Twenty-eight magnets turn round the outside of a motor's core. This part holds them and closes their magnetic circuit. Z starts at the shoulder of the aluminium cap that carries the part and runs away from the cap.

- Cap: spigot of 44.14 mm diameter, z 0 to 2.7 mm. From z 1.6 mm on it has 28 notches, 3.7 mm wide, for the magnets' ends. The joint passes 0.68 N m.
- Magnets: flat blocks 9 × 3.6 × 1.3 mm, alternating poles, from z 1.6 to 10.6 mm. Their outer corners lie at 22.04 mm radius.
- Each magnet sends about 23 µWb into the core, and half of it returns to either side.
- A fixed flange lies at z 13.9 mm, and dust should find little room to enter there.
- The outside may be up to 52 mm across. Mass counts, since the motor flies.
- Outdoor air under a shell, 697 rpm, 3,000 a year.

The return path has to be magnetic, so this is steel where the cap is aluminium. I turn it from S355 tube, inside and out in one chucking to keep the magnets concentric, and plate it with nickel against rust.

The bore is 44.1 mm, which just takes the magnets' corners. A 1 mm wall carries half a magnet's flux: 11.5 µWb over 1 × 9 mm is 1.3 T before leakage, short of saturation. More wall would only add mass, so the outside is 46.1 mm.

On the 44.14 mm spigot the plated bore is about 0.05 mm tight. If the cap didn't yield at all, that would stretch the ring to 0.05 / 44.1 × 210,000 = 240 MPa, against a yield of 355 MPa. I go no tighter and add retaining compound for the torque. The end that goes over the spigot has a 0.3 mm lead-in. At 13.4 mm long, the ring covers the magnets and leaves a 0.5 mm running gap to the flange.

The part in OpenSCAD (millimetres):

```openscad
// Rotor ring. Z runs opposite to the brief's: 0 is the end at the flange, and RING_L lies on the cap's shoulder.

$fn = 180;

BODY_D = 46.1;
WALL = 1.0;
INSIDE_D = BODY_D - 2 * WALL;
SEAM_EDGE = 0.1;
LEAD_IN = 0.3;
RING_L = 13.4;

module half_section() {
    inside_r = INSIDE_D / 2;
    body_r = BODY_D / 2;

    polygon([
        [inside_r + SEAM_EDGE, 0],
        [body_r - SEAM_EDGE, 0],
        [body_r, SEAM_EDGE],
        [body_r, RING_L - SEAM_EDGE],
        [body_r - SEAM_EDGE, RING_L],
        [inside_r + LEAD_IN, RING_L],
        [inside_r, RING_L - LEAD_IN],
        [inside_r, SEAM_EDGE]
    ]);
}

module ring() {
    rotate_extrude() half_section();
}

ring();
```
